A magnetic encoder must face the end of a crank shaft in an ankle rehabilitation robot, and this part holds it on the bearing bracket. All distances run outward from the bracket's outer face. The bracket has a 42 mm recess, 1.5 mm deep, and four M3 threads on a 49 mm circle at 45°. A 12 mm magnet turns with the shaft and ends at 9 mm. The encoder is 40 mm across, with a 20 mm pilot 5 mm long and three M3 threads on a 30 mm circle, and must read across a 1 mm gap. It sees only the encoder's weight and cable pull, indoors. Yearly need: nine.

Magnet, gap and pilot add up to 9 + 1 + 5 = 15 mm, so that is the length from the bracket to the encoder's face. What matters is that both pilots run true to each other, so spigot, flange and both bores are turned in one chucking, from 6061.

The 42 mm spigot is 1.3 mm long and stays clear of the recess's floor, so the flange seats first. The flange is 56 mm across and 4 mm thick. The neck behind it is 42 mm, which leaves the M3 heads 0.75 mm of room and lets them be driven past the encoder.

Inside, a 37 mm bore clears the magnet and the heads of the encoder's screws, which go in from behind before the unit is fitted. A 4 mm end wall carries the 20 mm pilot bore.

The part in FreeCAD (millimetres):

```python
"""Encoder adapter."""

import math
import FreeCAD as App
import Part
from FreeCAD import Vector


def polar(radius, angle):
    return (radius * math.cos(math.radians(angle)), radius * math.sin(math.radians(angle)))


def circle(radius, count, start=0):
    return [polar(radius, start + 360 * k / count) for k in range(count)]


CLEAR = {3: 3.4, 4: 4.5, 5: 5.5, 6: 6.6, 8: 9, 10: 10.5}

SLIP = 0.04  # spigots
EDGE = 0.5  # chamfer of edges and lead-ins
BRACKET_AT = 237
ENCODER_AT = 264
UPRIGHT_T = 12
ADAPTER_AT = BRACKET_AT + UPRIGHT_T
ADAPTER_D, ADAPTER_FLANGE_D, ADAPTER_FLANGE_T = 42, 56, 4
ADAPTER_ROOM, ADAPTER_WALL, ADAPTER_SPIGOT = 37, 4, 1.5
ADAPTER_SCREW_SPOTS = circle(24.5, 4, 45)
ENCODER_PILOT_D = 20
ENCODER_SCREW_SPOTS = circle(15, 3, 90)  # three M3 on 30: the flange of the 40 mm encoder


def section(*corners):
    """The corners as points on the XZ plane, with their chamfers cut."""
    spots = [Vector(c[0] / 2, 0, c[1]) for c in corners]
    out = []
    for k, (here, corner) in enumerate(zip(spots, corners)):
        size = corner[2] if len(corner) > 2 else 0
        if size:
            for other in (spots[k - 1], spots[(k + 1) % len(spots)]):
                out.append(here + (other - here).normalize() * size)
        else:
            out.append(here)
    return out


ADAPTER_L = ENCODER_AT - ADAPTER_AT
ADAPTER = section(
    (ADAPTER_ROOM, -ADAPTER_SPIGOT + 0.2), (ADAPTER_D - SLIP, -ADAPTER_SPIGOT + 0.2, 0.3), (ADAPTER_D - SLIP, 0), (ADAPTER_FLANGE_D, 0, 0.3),
    (ADAPTER_FLANGE_D, ADAPTER_FLANGE_T, EDGE), (ADAPTER_D, ADAPTER_FLANGE_T), (ADAPTER_D, ADAPTER_L, EDGE), (ENCODER_PILOT_D, ADAPTER_L, EDGE),
    (ENCODER_PILOT_D, ADAPTER_L - ADAPTER_WALL), (ADAPTER_ROOM, ADAPTER_L - ADAPTER_WALL))
# height of the lower face, spots, diameter, depth
ADAPTER_HOLES = [
    (0, ADAPTER_SCREW_SPOTS, CLEAR[3], ADAPTER_FLANGE_T),
    (ADAPTER_L - ADAPTER_WALL, ENCODER_SCREW_SPOTS, CLEAR[3], ADAPTER_WALL)]


def drill(shape, *patterns):
    drills = [Part.makeCylinder(d / 2, depth, Vector(x, y, z)) for z, spots, d, depth in patterns for x, y in spots]
    return shape.cut(drills)


def turned(corners):
    half = Part.Face(Part.makePolygon(corners + corners[:1]))
    return half.revolve(Vector(0, 0, 0), Vector(0, 0, 1), 360)


adapter = turned(ADAPTER)
adapter = drill(adapter, *ADAPTER_HOLES)

result = adapter
Part.show(result)
```
